- Main body of a robot's wrist: holds the bend joint and a greased room for crossing mitre gears.
- Datum: wrist centre; X forward, Y left, Z up.
- Rear, X -435: tube flange 182 x 168 mm with eight M8 at (Y ±80.5, Z ±44.6) and (±55.4, ±73.5), and a 6 mm dowel at (0, 73); shaft carrier with 96 mm pilot, four M5 on 111.
- X -319, both sides, and X 0, left: bearing cartridges with 96 mm pilots; 119 mm flanges seated at Y ±83.5, four M5 on 108.
- X 0, right: reducer with 116 mm pilot; 142 mm flange seated at Y -78, twelve M5 on 130.
- Between them a wrist body, Y -32 to 68, radius 58, swings ±125°. Its neck, 138 mm across (Y ±69), and a 125 mm tool flange, whose face is 175 mm from the wrist centre, swing with it.
- Dished covers over belts, seated at Y ±92: eight M5 in the housing on the right, ten on the left. One M6 on each side, at X -153.5, holds a belt tensioner (Z 26 right, Z -26 left).
- Peak loads: 3,900 N m bending at the rear, 750 N m at the bend joint.
- Must pass a 300 mm hatch. Boring heads stop at 100 mm. 400 a year.

The housing is a closed gear room at the rear and a fork in front. Sand casting in A356 forms both at once: a core makes the room, and the fork's gap draws out of the mould with its own draft.

Both sides are faced flat at Y ±92, so covers, belts and cartridges share one plane. The fork's root lies 162 mm behind the wrist centre, behind the body's swing, and its nose is rounded to 76 mm radius.

Side walls are about 20 mm thick, which gives the cartridge pilots their length. Low bosses inside leave 3 mm of metal behind the cartridges' blind screw holes. The 96 mm seats are within our boring heads. The facing pair at X -319 is line-bored, and the rear seat is bored square to it in the same clamping, which keeps the mitre gears' axes true. The 116 mm reducer seat is milled on a circle.

At the rear, the first 26 mm follow the whole outline of the tube's flange, so metal backs it round every screw. Cartridge threads that face the grease room are blind. A plugged port above and one below serve to change the grease.

CAD program (build123d, mm):

```python
"""Wrist housing."""

from functools import cache
from math import acos, atan2, cos, degrees, hypot, radians, sin, tan
from types import SimpleNamespace as Size
from typing import NamedTuple
from build123d import *

class Holes(NamedTuple):
    """A pattern of holes that go down from a face. With tap, d is the thread, and fine its pitch if not coarse; sink is a counterbore (diameter, depth)."""

    face: Plane
    spots: list
    d: float
    depth: float
    tap: bool = False
    sink: tuple = None
    through: bool = False
    fine: float = 0

    @property
    def pitch(self):
        return self.fine or PITCH[self.d]


class Seat(NamedTuple):
    """A round, flat-bottomed cut: its floor, its diameter, its depth, and the lead-in at its mouth."""

    floor: Plane
    d: float
    depth: float
    lead: float = 0


def polar(r, angle):
    return r * cos(radians(angle)), r * sin(radians(angle))


def ring(pcd, count, start=0):
    return [polar(pcd / 2, start + 360 * k / count) for k in range(count)]


def clusters(r, middles, pitch, count):
    return [polar(r, m + pitch * (k - (count - 1) / 2)) for m in middles for k in range(count)]


def corners(x, y):
    return [(x, y), (-x, y), (-x, -y), (x, -y)]


def rounded(x0, x1, y0, y1, r):
    """The four corner circles of a rounded rectangle."""
    return [(x1 - r, y1 - r, r), (x0 + r, y1 - r, r), (x0 + r, y0 + r, r), (x1 - r, y0 + r, r)]


def top(z, x=0, y=0):
    return Plane((x, y, z), (1, 0, 0), (0, 0, 1))


def under(z, x=0, y=0):
    return Plane((x, y, z), (1, 0, 0), (0, 0, -1))


def right(y, x=0, z=0):
    return Plane((x, y, z), (1, 0, 0), (0, -1, 0))


def left(y, x=0, z=0):
    return Plane((x, y, z), (1, 0, 0), (0, 1, 0))


def front(x, y=0, z=0):
    return Plane((x, y, z), (0, 1, 0), (1, 0, 0))


def rear(x, y=0, z=0):
    return Plane((x, y, z), (0, 1, 0), (-1, 0, 0))


def port(face):
    """The blind thread of a grease plug."""
    return Holes(face, [(0, 0)], GREASE_PLUG.d, GREASE_PLUG.tap, tap=True, fine=GREASE_PLUG.pitch)


def ways(ports, *lengths):
    """The narrow passages behind grease plugs."""
    return [Holes(p.face, p.spots, GREASE_PLUG.way, length, through=True) for p, length in zip(ports, lengths)]


def zero_seat(face, depth=14):
    """One of two parallel reamed holes, one on each link of a joint, for the two pins of the mastering gauge.

    They stand apart round the axis, so their spacing changes with the angle, and the gauge enters only within about 0.01 degrees of zero (0.03 in the wrist)."""
    return Holes(face, [(0, 0)], ZERO_PIN, depth)


def dowel_hole(face, spot, dowel):
    return Holes(face, [spot], dowel[0], dowel[1] / 2 + 1)


def flipped(spots):
    """The same pattern seen from the other side."""
    return [(x, -y) for x, y in spots]


STOCK = 3  # on machined faces of castings
DRAFT = tan(radians(1.5))
LEAD = 0.6
PITCH = {3: 0.5, 4: 0.7, 5: 0.8, 6: 1, 8: 1.25, 10: 1.5, 12: 1.75, 16: 2, 20: 2.5}
GREASE_PLUG = Size(d=10, pitch=1, length=8, tap=12, way=6, sunk=1)  # DIN 906: its taper thread seals and locks in the parallel one
ZERO_PIN = 6
SMALL_DOWEL = (6, 16)
R5 = Size(pilot=116, back=14, od=142, rim=42, bore=103, head=112, face=46, core=22, register=56, bolts=ring(130, 12, 0), screw=5,
          taps=clusters(43, (90, 270), 40, 3), tap=8, case_seal=(118, 2), face_seal=(62, 2), dowel=((-43, 0), SMALL_DOWEL), ratio=59)
BELT_SPAN = 319
IDLER = Size(d=34, hub=26, throw=6, seat=14, span=(3, 20), at=(-BELT_SPAN / 2, 26))
WRIST_REAR = -435  # from the wrist centre
TIP_FLANGE = rounded(-91, 91, -84, 84, 36)
TIP_BOLTS = corners(*polar(92, 29)) + corners(*polar(92, 53))
WRIST_DOWEL_AT = (0, 73)
SIDE, CHEEK, FORK_ROOT, NOSE_R = 92, 72, -162, 76
OUTLINE = [(0, 0, NOSE_R), (-300, 47, 40), (WRIST_REAR + 24, 63, 24), (WRIST_REAR + 24, -63, 24), (-300, -47, 40)]
CROWN = [(WRIST_REAR + 4, 70, 82), (-400, 82, 91), (-330, 85, 94), (-240, 83, 90), (FORK_ROOT - 14, 76, 80)]  # x, half width, half height
CHAMBER = Size(rear=-419, front=FORK_ROOT - 12, high=72, boss=6, boss_r=61)
APEX = -BELT_SPAN
CARTRIDGE = Size(nose=56, pilot=96, flange=119, seat=84, step=72, bolts=ring(108, 4, 45))  # nose, step and seat: from the middle
SHIM = 0.5  # under each cartridge; one from 0.3 to 0.7 is chosen to set its mitre gears' mesh
SHIM_SEAT = CARTRIDGE.seat - SHIM
CARTRIDGE_SEATS = [right(-SHIM_SEAT, APEX), left(SHIM_SEAT, APEX), left(SHIM_SEAT)]
CARTRIDGE_RECESSES = [Seat(p, CARTRIDGE.flange + 1, SIDE - SHIM_SEAT, LEAD) for p in CARTRIDGE_SEATS]
CARTRIDGE_BORES = [Seat(p.offset(-22), CARTRIDGE.pilot, 22, LEAD) for p in CARTRIDGE_SEATS]
CARTRIDGE_TAPS = [Holes(p, CARTRIDGE.bolts, 5, 12, tap=True, through=p.origin.X != APEX) for p in CARTRIDGE_SEATS]  # blind where grease lies behind
IDLER_TAPS = [Holes(face, [(IDLER.at[0] + IDLER.throw, IDLER.at[1])], 6, 13, tap=True) for face in (right(-SIDE), left(SIDE))]
J5_CHEEK = -62
J5_RECESS = Seat(right(R5.back - SIDE), R5.od + 1, R5.back, LEAD)
J5_BORE = Seat(right(J5_CHEEK + 4), R5.pilot, J5_CHEEK + 4 + SIDE - R5.back, LEAD)
J5_TAPS = Holes(J5_RECESS.floor, R5.bolts, 5, J5_CHEEK + SIDE - R5.back + 1, tap=True, through=True)
CARRIER = Size(seat=APEX - WRIST_REAR, flange=126, thick=10, bolts=ring(111, 4, 0))  # of the tube shaft
CARRIER_BORE = Seat(rear(CHAMBER.rear + 2), CARTRIDGE.pilot, CHAMBER.rear + 2 - WRIST_REAR, LEAD)
CARRIER_TAPS = Holes(rear(WRIST_REAR), CARRIER.bolts, 5, 10, tap=True)
WRIST_TAPS = Holes(rear(WRIST_REAR), TIP_BOLTS, 8, 18, tap=True)
JOINT_PAD = 26  # so deep the housing has the outline of the tube's flange, which lies on it all round its screws
COVER_NOSE = [polar(65, 75), polar(65, -75)]
COVER_SCREWS = [(x, s * z) for x, z in ((-394, 78), (-298, 78), (-174, 73), (-80, 69)) for s in (1, -1)]
COVER_TAPS = [Holes(right(-SIDE), COVER_SCREWS, 5, 12, tap=True), Holes(left(SIDE), COVER_SCREWS + COVER_NOSE, 5, 12, tap=True)]
WRIST_GREASE = [port(top(CROWN[2][2], APEX)), port(under(-CROWN[2][2], APEX))]
WRIST_WAYS = ways(WRIST_GREASE, *[CROWN[2][2] - CHAMBER.high] * 2)
WRIST_DOWEL = dowel_hole(rear(WRIST_REAR), *flipped([WRIST_DOWEL_AT]), SMALL_DOWEL)
WRIST_ZERO = zero_seat(top(NOSE_R + 1.9, -50, (CHEEK + SIDE) / 2))
UP = (Align.CENTER, Align.CENTER, Align.MIN)


def hull_edges(circles, inset=0):
    """The arcs and tangents that wrap circles (x, y, r), given anticlockwise, less an inset."""
    circles = [(x, y, r - inset) for x, y, r in circles]
    pairs = list(zip(circles, circles[1:] + circles[:1]))
    normals = [degrees(atan2(b[1] - a[1], b[0] - a[0]) - acos((a[2] - b[2]) / hypot(b[0] - a[0], b[1] - a[1]))) for a, b in pairs]
    rim = lambda c, angle: Vector(c[:2]) + Vector(polar(c[2], angle))
    edges = []
    for (a, b), before, after in zip(pairs, normals[-1:] + normals, normals):
        edges.append(Edge.make_three_point_arc(rim(a, before), rim(a, before + (after - before) % 360 / 2), rim(a, after)))
        edges.append(Edge.make_line(rim(a, after), rim(b, after)))
    return edges


def hull(circles, inset=0):
    return Face(Wire(hull_edges(circles, inset)))


def shape(points, plane=Plane.XY):
    """A sketch through points (u, v); a third number rounds that corner."""
    with BuildSketch(plane) as sketch:
        Polygon(*[p[:2] for p in points], align=None)
        for u, v, r in (p for p in points if len(p) > 2):
            fillet(sketch.vertices().sort_by_distance((u, v))[0], r)
    return sketch.sketch.face()


def spin(points, plane=Plane.XY, mode=Mode.ADD):
    """Revolves a half section (r, z) about the plane's normal."""
    revolve(shape(points, Plane(plane.origin, plane.x_dir, -plane.y_dir)), Axis(plane.origin, plane.z_dir), mode=mode)


def drafted(circles, plane, low, high, parting=0, mode=Mode.ADD, draft=DRAFT):
    """A wrapped outline from low to high along the plane's normal, leaning in on both sides of the parting."""
    faces = []
    levels = [low, parting, high] if low < parting < high else [low, high]
    inset = lambda h: draft * abs(h - parting)
    for a, b in zip(levels, levels[1:]):
        for lower, upper in zip(hull_edges(circles, inset(a)), hull_edges(circles, inset(b))):
            lower, upper = Pos(0, 0, a) * lower, Pos(0, 0, b) * upper
            if lower.geom_type == GeomType.LINE:
                faces.append(Face(Wire.make_polygon([lower @ 0, lower @ 1, upper @ 1, upper @ 0])))
            else:
                faces.append(Face.revolve(Edge.make_line(lower @ 0, upper @ 0), degrees(lower.length / lower.radius), Axis(lower.arc_center, (0, 0, 1))))
    ends = [Pos(0, 0, h) * hull(circles, inset(h)) for h in (low, high)]
    add(plane * Solid(Shell(faces + ends)).fix(), mode=mode)


def core_depth(holes):
    """How deep a tapped hole is drilled."""
    return holes.depth + (0 if holes.through else 3 * holes.pitch)


def drill(*patterns):
    for h in patterns:
        over = 3  # a mouth in a rough face
        points = [(0, over), (h.sink[0] / 2, over + 20), (h.sink[0] / 2, -h.sink[1]), (h.d / 2, -h.sink[1])] if h.sink else [(0, over), (h.d / 2, over)]
        points[0] = (0, points[1][1])
        end = h.depth + over * h.through
        points += [(h.d / 2, -end)]
        if h.tap and not h.through:
            points += [((h.d - h.pitch) / 2, -end), ((h.d - h.pitch) / 2, -core_depth(h))]
        tool = Solid.revolve(shape(points + [(0, points[-1][1])], Plane.XZ), 360, Axis.Z)
        with Locations(*[h.face.location * Pos(*spot) for spot in h.spots]):
            add(tool, mode=Mode.SUBTRACT)


def bore(*seats):
    for s in seats:
        r = s.d / 2
        mouth = [(r, s.depth - s.lead), (r + s.lead + 0.5, s.depth + 0.5), (0, s.depth + 0.5)] if s.lead else [(r, s.depth), (0, s.depth)]
        spin([(0, 0), (r, 0)] + mouth, s.floor, Mode.SUBTRACT)


@cache
def wrist_skin():
    with BuildPart() as skin:
        extrude(left(-SIDE - STOCK) * hull([(x - STOCK * (x < -400), z, r) for x, z, r in OUTLINE]), 2 * (SIDE + STOCK))
        extrude(front(WRIST_REAR - STOCK) * hull(TIP_FLANGE), JOINT_PAD + STOCK)
        loft([front(x) * hull(rounded(-w, w, -h, h, 0.7 * w)) for x, w, h in CROWN])
        gap = [(120, CHEEK - 22, 22), (FORK_ROOT + 22, CHEEK - 22, 22), (FORK_ROOT + 22, 22 - CHEEK, 22), (120, 22 - CHEEK, 22)]
        drafted(gap, Plane.XY, -110, 110, draft=-DRAFT * 0.75, mode=Mode.SUBTRACT)
        spin([(0, -CHEEK - 8), (NOSE_R - 1, -CHEEK - 8), (NOSE_R - 1, -CHEEK), (NOSE_R - 6, J5_CHEEK), (0, J5_CHEEK)], left(0))
    return skin.part


@cache
def wrist_room():
    """The mitre gears' chamber"""
    with BuildPart() as room:
        extrude(front(CHAMBER.rear) * hull(rounded(-CHEEK, CHEEK, -CHAMBER.high, CHAMBER.high, 36)), CHAMBER.front - CHAMBER.rear)
        fillet(room.faces().filter_by(Axis.X).edges(), 8)
        for plane in (right(-CHEEK, APEX), left(CHEEK, APEX)):
            spin([(0, -CHAMBER.boss), (CHAMBER.boss_r, -CHAMBER.boss), (CHAMBER.boss_r + 6, 1), (0, 1)], plane, Mode.SUBTRACT)
        for plane in (rear(CHAMBER.rear + 10), right(0, APEX), left(0, APEX)):
            with Locations(plane):
                Cylinder(CARTRIDGE.pilot / 2 - STOCK, 130 if plane.origin.X == APEX else 60, align=UP)
    return room.part


with BuildPart() as housing:
    add(wrist_skin())
    add(wrist_room(), mode=Mode.SUBTRACT)
    for face in (right(-SIDE), left(SIDE), rear(WRIST_REAR)):
        split(bisect_by=face, keep=Keep.BOTTOM)
    bore(*CARTRIDGE_RECESSES, *CARTRIDGE_BORES, J5_RECESS, J5_BORE, CARRIER_BORE)
    drill(*CARTRIDGE_TAPS, J5_TAPS, CARRIER_TAPS, WRIST_TAPS, *COVER_TAPS, *IDLER_TAPS, WRIST_DOWEL)
    drill(*WRIST_GREASE, *WRIST_WAYS, WRIST_ZERO)

result = housing.part
```
